- Needed: 40,000 a year, one at each end of a vacuum interrupter.
- It has two jobs: to shade the edge where metal, ceramic and vacuum meet from the electric field (95 kV impulse), and to centre cap and seal ring on the ceramic during brazing.
- Datum: the ceramic's end face, z = 0, positive into the bottle.
- Ceramic bore: 70 mm, as fired, may be 0.7 mm smaller.
- Seal ring: copper, bore 70.5 mm, from z = -1 to 0. The part is brazed to its outer side, at z = -1.
- Cap: a cup with 74 mm inner diameter, its rim on the same side of the ring.
- A floating shield's rim starts at about z = 17.
- A group 49 mm across must pass through the middle at assembly.
- Sealed at 820 °C, where steel of this diameter grows 0.6 mm more than the ceramic.

Three parts have to be centred and one edge hidden, and a single drawn ring of 0.5 mm stainless does both.

Its pilot is 68.7 mm. At brazing heat it gains 0.6 mm on the ceramic and just fills the smallest bore, 69.3 mm, without bursting it. A small flare at the pilot's foot centres the seal ring, and the 73.7 mm flange fits the cap's 74 mm with 0.3 mm to spare.

The ring reaches 6.5 mm into the bottle and ends in a round nose with a 4 mm outer radius, about 10 mm short of the floating shield. A sheared edge would raise the field, so the sheet turns back behind the nose and the cut edge lies sunk in a well 4 mm deep.

The 50 mm hole lets the 49 mm group through with 0.5 mm all round. Electropolishing takes off what burrs the press leaves.

CAD program (FreeCAD, mm):

```python
"""End shield. z = 0 is the flange's outer face, 1.5 mm outside the ceramic's end face; positive into the bottle."""

import math

import FreeCAD as App
import Part
from FreeCAD import Vector

SHEET_PLAY = 0.3  # on the diameter, where a pierced or drawn piece fits
HOT_PLAY = 0.6  # off each metal diameter that fits in the ceramic; it closes at brazing heat
TUBE_BORE, BORE_STRAY = 70, 0.7  # left as fired
CAP_D = 76
CAP_T = 1
THIN_T = 0.5  # sheet
END_D = TUBE_BORE - BORE_STRAY - HOT_PLAY  # a pilot in the fired bore, for cap and seal ring
END_H, END_R, END_FLARE_R = 8, 4, 1  # the flare centres the seal ring
END_WELL_D, END_WELL_H, END_WELL_R, END_HOLE = 56, 4, 1.5, 50  # sinks its cut edge out of the field
END_FLANGE_D = CAP_D - 2 * CAP_T - SHEET_PLAY


def rounded_face(corners):
    """A face in the XZ plane from square corners (x, z, radius); the first and last are sharp."""
    points = [Vector(x, 0, z) for x, z, r in corners]
    edges = []
    last = points[0]
    for i in range(1, len(corners) - 1):
        p, r = points[i], corners[i][2]
        if r == 0:
            edges.append(Part.makeLine(last, p))
            last = p
            continue
        back = (points[i - 1] - p).normalize()
        ahead = (points[i + 1] - p).normalize()
        start, end = p + back * r, p + ahead * r
        middle = p + (back + ahead) * (r * (1 - math.sqrt(0.5)))
        edges.append(Part.makeLine(last, start))
        edges.append(Part.Arc(start, middle, end).toShape())
        last = end
    edges.append(Part.makeLine(last, points[-1]))
    edges.append(Part.makeLine(points[-1], points[0]))
    return Part.Face(Part.Wire(edges))


inner, outer = END_HOLE / 2, END_FLANGE_D / 2
wall, well, floor = END_D / 2, END_WELL_D / 2, END_H - END_WELL_H

section = rounded_face([
    # upper side of the sheet, from the hole outwards
    (inner, floor, 0),
    (well, floor, END_WELL_R),
    (well, END_H, END_WELL_R + THIN_T),
    (wall, END_H, END_R),
    (wall, THIN_T, END_FLARE_R),
    (outer, THIN_T, 0),
    # lower side, back to the hole
    (outer, 0, 0),
    (wall - THIN_T, 0, END_FLARE_R + THIN_T),
    (wall - THIN_T, END_H - THIN_T, END_R - THIN_T),
    (well + THIN_T, END_H - THIN_T, END_WELL_R),
    (well + THIN_T, floor - THIN_T, END_WELL_R + THIN_T),
    (inner, floor - THIN_T, 0),
])

result = section.revolve(Vector(0, 0, 0), Vector(0, 0, 1), 360)
Part.show(result)
```
